When someone lifts the character, each leg, about 0.5 kg, hangs from its hip bearings, and this part keeps them in their housing. The lower bearing is flush with the housing's underside; its outer ring is 32 mm in diameter, and its inner ring, 23.8 mm outside, turns. The housing is a 40 mm barrel with four round-ended lobes 8.5 mm wide, which have screw pilots 11.5 mm deep for 2.9 mm tapping screws on a 38 mm square. A 23.5 mm collar turns through the middle, and the moving hip widens again 4 mm below the bearing. Four are needed a year.

The load is only about 5 N, because in standing the weight presses the bearings the other way, into the housing. A printed PETG plate of 2.4 mm is enough and stays 1.6 mm clear of the moving hip.

The bore is 29 mm. It overlaps the outer ring by 1.5 mm all round, yet stays 2.6 mm away from the inner ring, so nothing rubs. The outline follows the housing's barrel and lobes, which supports the plate right up to its screws.

Four 3.2 mm holes take 2.9 x 13 mm tapping screws. These enter the housing by 10.6 mm and so don't bottom in their pilots. I print it with the clamping face on the bed, the flattest face a print has.

The part in CadQuery (millimetres):

```python
"""Bearing retainer."""

import math
import cadquery as cq

OUTER_SHOULDER = 29
BARREL_D = 40
LOBE_D = 8.5
HOUSING_SCREWS = 38
RETAINER_T = 2.4
SMALL_CLEAR = 3.2
HOUSING_HOLES = [(u * HOUSING_SCREWS / 2, v * HOUSING_SCREWS / 2) for u in (-1, 1) for v in (-1, 1)]


def housing_outline(thickness):
    outline = cq.Workplane("XY").circle(BARREL_D / 2).extrude(thickness)
    for turn in (45, -45):
        lobes = (
            cq.Workplane("XY")
            .slot2D(HOUSING_SCREWS * math.sqrt(2) + LOBE_D, LOBE_D, turn)
            .extrude(thickness)
        )
        outline = outline.union(lobes)
    return outline


retainer = (
    housing_outline(RETAINER_T)
    .faces(">Z")
    .workplane(origin=(0, 0, 0))
    .hole(OUTER_SHOULDER)
    .pushPoints(HOUSING_HOLES)
    .hole(SMALL_CLEAR)
)

result = retainer
```
